This conductor joins two wires inside a 5.2 mm wide terminal block and holds the springs that clamp them. Datum in mm: x = 0 middle, y = 0 middle of the wires, z = 0 underside.

- 24 A continuous, 300 A for 1 s, through 2.5 mm² wires.
- A wire, gauge 2.7, passes down at each end, leaning 15° outward, its outer side crossing z = 0 at x = ±12.3. The thickest solid wire is pinched at about z = −2.7.
- Each clamp spring braces a 2.2 wide leg at x = ±7.4, down to z = −1.5, against a 2.6 wide edge on the wire's inner side, which presses the wire outward.
- A jumper blade, 1 × 1.6 (1.6 along y), centred x = 1.5, is pressed outward by a spring leg 2.3 wide that rests at x = 1.41. The spring's other leg, 1 wide, bears at x = −3.21.
- Room: 28.3 long, 1 high, y −2.5 to 2.2; below z = 0, y −2.075 to 2.1.
- 2,000,000 a year.

The springs need opposite walls to push against, and the current needs copper at the same places. So the walls are drawn from the bar itself as collars, in soft copper ETP, stamped and then tinned for the contacts.

The strip is 28 × 4.5 × 0.75 mm. Beside the 1.1 mm window for the narrow spring leg it keeps 3.4 × 0.75 = 2.55 mm², just over the wire's own section.

Each clamp collar is 2.75 mm wide inside, for the 2.7 gauge, with 0.7 mm walls: 4.15 mm in all, which all but fills the room. Its outer wall leans 15° to lie along the wire. The collar is 1.6 mm deep, but the contact wall runs to 3 mm, past the lowest pinch point.

The jumper's opening is stepped. The 2.3 mm spring leg rests on the step at x = 1.41, and the blade passes through the narrower part to press on the wall at x = 2. Mouths are rounded 0.5 mm to lead wires in.

The model, in CadQuery:

```python
"""Current bar."""

from math import cos, radians, sin, tan
import cadquery as cq

BAR_L = 28
BAR_W = 4.5
BAR_T = 0.75
BAR_Y = -0.15  # the strip's middle lies before that of the collars
WIRE_TILT = 15
COLLAR_WALL, COLLAR_R = 0.7, 0.5
CLAMP_WINDOW, CLAMP_COLLAR = (7.4, 12.3, 2.75, 0.3), 1.6  # IEC 60947-1 gauge B3, 2.7: rigid cores to 4 mm2, flexible to 2.5
LIP_X, LIP_DEPTH = 11.3, 3  # the contact wall runs on to where the thickest solid wire is pinched
DENT_X, DENT_L, DENT_DEPTH, DENT_TOP = 10.3, 1.4, 0.1, -0.25
LEAF_T, KNEE_R = 0.28, 1.15  # 301 in its hardest temper, EN 10151 1.4310 +C1900, stress relieved
U_X = -0.9
U_R = 1.6
U_LEG = 2.1
U_LEAN = 12
ANCHOR_W, CONTACT_W = 1, 2.3  # the jumper spring's two ends
KNEE = (U_R - KNEE_R) * cos(radians(U_LEAN)) + U_LEG * sin(radians(U_LEAN)) + KNEE_R + LEAF_T
ANCHOR_WINDOW = (U_X - KNEE, -2, ANCHOR_W + 0.1, 0.1)
BLADE_X, BLADE_T, BLADE_W = 1.5, 1, 1.6  # the jumper's blade
JUMPER_WINDOWS = [(0.5, U_X + KNEE, CONTACT_W + 0.1, 0.1),
                  (0.7, BLADE_X + BLADE_T / 2, BLADE_W + 0.1, 0.1)]  # the spring rests on their step
JUMPER_COLLAR = 0.8


def window(size, depth, tilt=0, grow=0):
    """A window's plug from the bar's top to depth below the bar; its outer end leans by tilt."""
    x0, x1, width, radius = size
    x0, x1, slope = x0 - grow, x1 + grow / cos(radians(tilt)), tan(radians(tilt))
    return (
        cq.Workplane("XZ")
        .polyline([(x0, -depth), (x1 - depth * slope, -depth), (x1 + BAR_T * slope, BAR_T), (x0, BAR_T)])
        .close()
        .extrude(width / 2 + grow, both=True)
        .edges("not(<Z or >Z)")
        .fillet(radius + grow)
    )


def throat(size, depth, tilt):
    """The inside of a collar, with its rounded mouth."""
    above = cq.Workplane(origin=(size[0], 0, BAR_T + 0.5)).box(BAR_L / 2, 2 * BAR_W, 1)
    room = window(size, depth, tilt).union(above)
    mouth = room.faces("|Z").faces("<Z[1]").val().innerWires()[0]
    return room.newObject(mouth.Edges()).fillet(COLLAR_R)


COLLARS = [(turn, CLAMP_WINDOW, LIP_DEPTH, WIRE_TILT) for turn in (0, 180)]
COLLARS += [(0, size, JUMPER_COLLAR, 0) for size in JUMPER_WINDOWS]


def dents():
    """The coined flats on the clamp collars' sides."""
    return (
        cq.Workplane(origin=(0, 0, DENT_TOP))
        .rarray(2 * DENT_X, CLAMP_WINDOW[2] + 2 * COLLAR_WALL, 2, 2)
        .rect(DENT_L, 2 * DENT_DEPTH)
        .extrude(-LIP_DEPTH)
    )


bar = (
    cq.Workplane(origin=(0, BAR_Y, 0))
    .box(BAR_L, BAR_W, BAR_T, centered=(True, True, False))
    .edges("|Z")
    .fillet(0.2)
)
for turn, size, depth, tilt in COLLARS:
    bar = bar.union(window(size, depth, tilt, COLLAR_WALL).rotate((0, 0, 0), (0, 0, 1), turn))
for turn, size, depth, tilt in COLLARS:
    bar = bar.cut(throat(size, depth, tilt).rotate((0, 0, 0), (0, 0, 1), turn))
bar = bar.cut(window(ANCHOR_WINDOW, 0)).cut(dents())

# the collars' rims, rising from the lips
rim_x = LIP_X - (LIP_DEPTH - CLAMP_COLLAR)
rims = (
    cq.Workplane("XZ")
    .polyline([(-LIP_X, -LIP_DEPTH), (LIP_X, -LIP_DEPTH), (rim_x, -CLAMP_COLLAR), (-rim_x, -CLAMP_COLLAR)])
    .close()
    .extrude(BAR_W, both=True)
)

result = bar.cut(rims)
```
